A drone's satellite receiver contains a compass, so it has to stand clear of the power leads. Its flat base, 46 mm square, must be 40 mm above a deck of 1.2 mm aluminium sheet, which offers a single 3.4 mm hole and access from below. The receiver weighs 26 g, is 15 mm high and has no screw holes. Its support must not be magnetic, nor let it wobble in rotor vibration or on a landing shock of some 30 g. We build 100 a year for outdoor use.

Steel is out beside a compass, so I take 6061 aluminium. A part that is round throughout can be turned complete from one bar and parted off at the head.

With one screw, the foot has to do the steadying: it is 16 mm across, which spreads the clamping over the thin deck. It is also 12 mm high, so the blind M3 thread, 7.5 mm deep with its drill point at 9 mm, stays inside it and does not weaken the stem.

The stem is 8 mm. At 30 g the receiver pushes with 7.7 N about 35 mm above the stem's root, or 0.27 N·m; that is only about 5 MPa in the stem.

The receiver has no holes, so it is bonded to a head 20 mm across and 2 mm thick, which gives 314 mm² for the adhesive.

The part in CadQuery (millimetres):

```python
"""Mast."""

import cadquery as cq

PITCH = {2: 0.4, 3: 0.5, 4: 0.7}
POST_THREAD = 7.5
MAST_D = 8
MAST_H = 40
MAST_FOOT = (16, 12)
MAST_HEAD = (20, 2)


def drill(d, depth):
    return cq.Workplane("XY").circle(d / 2).extrude(depth)


def tap_blind(d, depth):
    return drill(d, depth).union(drill(d - PITCH[d], depth + 3 * PITCH[d]))


def turned(profile):
    """A half section (r, z), to be revolved about z."""
    return cq.Workplane("XZ").polyline(profile).close()


MAST = ((MAST_FOOT[0] / 2, 0), (MAST_FOOT[0] / 2, MAST_FOOT[1]), (MAST_D / 2, MAST_FOOT[1]), (MAST_D / 2, MAST_H - MAST_HEAD[1]),
        (MAST_HEAD[0] / 2, MAST_H - MAST_HEAD[1]), (MAST_HEAD[0] / 2, MAST_H))

mast = (
    turned([(0, 0), *MAST, (0, MAST_H)])
    .revolve(360, (0, 0, 0), (0, 1, 0))
    .cut(tap_blind(3, POST_THREAD))
)

result = mast
```
